- Outer half of a robot thumb's base: it houses the drive that curls the thumb.
- Datum: the thumb's swing axis is z, heights count from the tool flange; x points out along the thumb's arm.
- Drive: 12 x 12 mm, 50 mm long behind its shaft. The shaft lies across, at x 49, z 93; the drive leans 15° outward. M2 threads in the face toward the swing axis, 22 and 36 mm behind the shaft.
- The first thumb link turns about that shaft with 8.3 mm radius.
- Inner half of the base: meets this part on a plane through x 26.5, z 51 that leans 27° from the axis, x growing downward. It has holes at y ±4 for 2.2 mm tapping screws, which reach 4.5 mm past the plane, and a 3 mm peg, 2 mm high, 16 mm down the plane.
- The drive's lead arrives from the inner half, in a 3 mm channel at y 0 that runs from x 21.5, z 34 to the drive's tail and crosses the plane 11.3 mm down.
- Load: 20 N outward, 41 mm beyond the shaft.
- It should look like a thumb. 100 a year, the same for both hands.

The drive fixes the inside: a pocket 12.3 mm square that reaches 51.5 mm behind the shaft, open at the top so that the drive slides in. Round it goes a smooth tapering skin, a little under 18 mm wide at the mouth, which leaves about 2.7 mm of wall at the sides. Such a curved shell round a leaning pocket is printed in PA12 powder; a mould would need a slanted core.

The load tilts the drive about its tail, so the front M2 screw pulls with 20 × 91 / 28 = 65 N. Under its head that is 65 / 6.8 = 10 MPa, which the nylon bears. The heads are sunk from the side that faces the hand.

The sleeve ends 8.8 mm short of the shaft, so the link turns freely. On the joint plane there are two 1.7 mm pilot holes for tapping screws and a 3.2 mm hole for the peg. The pilot holes are 7 mm deep and just open into the pocket; the screws reach in 4.5 mm and end 1.5 mm short of the drive, so longer ones must not be used. A 3 mm channel leads the cable to the drive's tail. The part is symmetrical and fits either hand.

The pocket's floor has a 1.3 mm bevel all round. Where the floor meets the inner face, a sharp edge would leave only 0.2 mm of nylon before the joint plane, and powder printing needs about 0.8 mm; the bevel leaves 1 mm. It ends 51.5 − 1.3 = 50.2 mm behind the shaft, so it clears the drive's tail by 0.2 mm.

The model, in CadQuery:

```python
"""Thumb sleeve."""

import math
import cadquery as cq

CLEAR = {2: 2.4}
CAP_HEAD = {2: 3.8}
KNUCKLE_R = 8.3
FINGER_SERVO_W = 12
FINGER_SERVO_L = 50
FINGER_SERVO_SCREWS = (-22, -36)
THUMB_REACH = 49
THUMB_Z = 93
THUMB_LEAN = 15
THUMB_ARM_Z = (27, 35)
THUMB_ROWS = ((26, -2, 17, 6, 2.6), (29.5, 0, 29, 8, 2.6), (33, 2, 36, 9, 2.6), (40, 7, 43, 10.5, 2.6), (48, 15.5, 46.5, 11, 2.6), (57, 24, 49, 10.5, 2.6),
              (66, 29.5, 51, 9.8, 2.6), (76, 34.5, 53.5, 9.2, 2.7), (89, 39, 57, 8.8, 2.8))  # from the swing's axis: z, inside, outside, half width, fullness
THUMB_HEEL = ((18.5, 35), (19, 41), (25, 58))  # x, z: corners of the inner half; the first places the start of the lead's channel
THUMB_SEAM, THUMB_SEAM_LEAN, THUMB_SCREW_Y, THUMB_PEG = (26.5, 51), 27, 4, (16, 3, 2)


def outline_at(z, x0, x1, half_width, n):
    """The outline across Z at z: x0 to x1, half_width to each side. n: 2 an ellipse, 6 nearly square."""
    x, half, edges = (x0 + x1) / 2, (x1 - x0) / 2, []
    for side in (1, -1):
        fine = []
        for k in range(401):
            t = k * math.pi / 400
            rise = abs(math.sin(t)) ** (2 / n) if 0 < k < 400 else 0
            across = math.copysign(abs(math.cos(t)) ** (2 / n), math.cos(t))
            fine.append(cq.Vector(x + half * across, side * half_width * rise, z))
        run = [0]
        for a, b in zip(fine, fine[1:]):
            run.append(run[-1] + (b - a).Length)
        points = [fine[0]]
        for k in range(1, 12):
            s = run[-1] * k / 12
            i = max(j for j, r in enumerate(run) if r <= s)
            points.append(fine[i] + (fine[i + 1] - fine[i]) * ((s - run[i]) / (run[i + 1] - run[i])))
        points.append(fine[-1])
        ways = [cq.Vector(0, way * side * run[-1] / 12, 0) for way in (1, -1)]
        edges.append(cq.Edge.makeSpline(points, tangents=ways, parameters=list(range(13)), scale=False))
    return cq.Wire.assembleEdges(edges)


def even(rows, count):
    """Rows at even steps, on curves that pass through the given ones and never overshoot them."""
    steps = [math.hypot(b[0] - a[0], max(abs(v - u) for u, v in zip(a[1:4], b[1:4]))) for a, b in zip(rows, rows[1:])]
    rates = [[(v - u) / h for u, v in zip(a, b)] for a, b, h in zip(rows, rows[1:], steps)]
    slopes = [rates[0], *([2 * p * q / (p + q) if p * q > 0 else 0 for p, q in zip(a, b)] for a, b in zip(rates, rates[1:])), rates[-1]]
    out = []
    for i in range(count):
        s, k = i * sum(steps) / (count - 1), 0
        while k < len(steps) - 1 and s > steps[k]:
            s, k = s - steps[k], k + 1
        t, h = s / steps[k], steps[k]
        out.append([(1 + 2 * t) * (1 - t) ** 2 * a + t * (1 - t) ** 2 * h * p + t * t * (3 - 2 * t) * b + t * t * (t - 1) * h * q
                    for a, b, p, q in zip(rows[k], rows[k + 1], slopes[k], slopes[k + 1])])
    return out


def finger_servo_holes():
    """From the palm's side."""
    wall = FINGER_SERVO_W / 2
    spots = [(x, 0) for x in FINGER_SERVO_SCREWS]
    shanks = cq.Workplane("XZ", origin=(0, wall, 0)).pushPoints(spots).circle(CLEAR[2] / 2).extrude(-10.6)
    seats = cq.Workplane("XZ", origin=(0, wall + 2, 0)).pushPoints(spots).circle((CAP_HEAD[2] + 0.5) / 2).extrude(-8.6)
    return shanks.union(seats)


def finger_servo_room():
    """The servo slides in lengthwise, and its screws draw it onto the palm's side."""
    length = FINGER_SERVO_L + 1.5
    return (
        cq.Workplane("YZ", origin=(-length, 0, 0))
        .center(-0.15, 0)
        .rect(FINGER_SERVO_W + 0.3, FINGER_SERVO_W + 0.3)
        .extrude(length)
        .edges("|X").fillet(2)
        .faces("<X").edges().chamfer(1.3)  # round the floor: leaves 1 mm of wall before the joint plane
    )


lean, seam_lean = math.radians(THUMB_LEAN), math.radians(THUMB_SEAM_LEAN)
THUMB_PLACE = cq.Plane(
    origin=(THUMB_REACH, 0, THUMB_Z),
    xDir=(math.sin(lean), 0, math.cos(lean)),
    normal=(0, -1, 0),
)
THUMB_SEAM_PLACE = cq.Plane(
    origin=(THUMB_SEAM[0], 0, THUMB_SEAM[1]),
    xDir=(math.sin(seam_lean), 0, -math.cos(seam_lean)),
    normal=(math.cos(seam_lean), 0, math.sin(seam_lean)),
)  # z runs into the sleeve


def thumb_skin():
    return cq.Workplane(obj=cq.Solid.makeLoft([outline_at(*row) for row in even(THUMB_ROWS, 16)]))


def thumb_peg(play=0):
    """The inner half's peg, which places the sleeve; with play, the hole for it."""
    along, d, high = THUMB_PEG
    return (
        cq.Workplane(THUMB_SEAM_PLACE)
        .workplane(offset=-1)
        .center(along, 0)
        .circle((d + play) / 2)
        .extrude(1 + high + play)
    )


def thumb_lead_way():
    """From the lead's start in the inner half to the servo's tail."""
    start = cq.Vector(THUMB_HEEL[0][0] + 3, 0, THUMB_ARM_Z[1] - 1)
    end = THUMB_PLACE.toWorldCoords((-FINGER_SERVO_L - 1, 0, 0))
    return cq.Workplane(cq.Plane(origin=start, normal=end - start)).circle(3 / 2).extrude((end - start).Length)


knuckle = cq.Workplane("XY").box(KNUCKLE_R + 10.5, 40, 40).translate(((9.5 - KNUCKLE_R) / 2, 0, 0))
servo = finger_servo_room().union(knuckle).union(finger_servo_holes())
screws = (
    cq.Workplane(THUMB_SEAM_PLACE)
    .pushPoints([(0, -THUMB_SCREW_Y), (0, THUMB_SCREW_Y)])
    .circle(1.7 / 2)
    .extrude(7)
)

result = (
    thumb_skin()
    .intersect(cq.Workplane(THUMB_SEAM_PLACE).rect(200, 200).extrude(200))
    .cut(cq.Workplane(obj=servo.val().moved(THUMB_PLACE.location)))
    .cut(thumb_peg(0.2))
    .cut(screws)
    .cut(thumb_lead_way())
)
```
